We need the rear panel of a welded steel wall cabinet for switchgear, 500 a year. The cabinet, 85 kg, hangs by this panel on four studs. Assume that only the upper two carry: 420 N each.

The studs stand 255 mm either side of the middle, 45 and 955 above the cabinet's underside. Each has an 18 mm collar on the panel's inner face and a 12 mm spigot that enters the panel and is welded there.

The side walls, 2 mm steel, turn the rear corners and end 285 from the middle, flush with the panel's rear face. Roof and floor, also 2 mm steel, meet its inner face at heights 998 to 1000 and 0 to 2.

The plant room gets hosed down and the cabinet must reach IP55. Fitters grip the top and bottom edges. The panel may weigh 10 kg.

The side walls already turn the corners, so this panel can stay flat: 570 × 1000 mm of DC01 sheet, laser cut without a bend.

At 2 mm it matches the walls it is butt welded to and weighs 0.57 × 1.0 × 2 × 7.85 = 8.9 kg. A 3 mm sheet would weigh 13.4 kg and break the limit. The spigots don't press it hard: 420 N on 12 × 2 mm is 17.5 MPa.

Four holes of 12.2 mm leave 0.1 all round the spigots, so the holes place the studs for welding. There is no other opening, and once the studs are welded in, water has no way through.

The rear edges at top and bottom get a 0.4 mm chamfer. It spares hands, and powder holds better there than on a sharp cut edge. Coating follows welding, so that the seams are covered too.

The model, in CadQuery:

```python
"""Back wall."""

import cadquery as cq

HEIGHT, DEPTH = 1000, 250
SHEET = 2
BACK_W = 570
EDGE_BREAK = 0.4  # ground on the rear edges at top and bottom, where hands grip
PLATE_STUDS = [(x, z) for z in (45, 955) for x in (-255, 255)]

wall = (
    cq.Workplane("XZ", origin=(0, DEPTH, 0))
    .center(0, HEIGHT / 2)
    .rect(BACK_W, HEIGHT)
    .extrude(SHEET)
    .faces(">Y")
    .edges("|X")
    .chamfer(EDGE_BREAK)
    .copyWorkplane(cq.Workplane("XZ", origin=(0, DEPTH - SHEET, 0)))
    .pushPoints(PLATE_STUDS)
    .hole(12.2)
)

result = wall
```
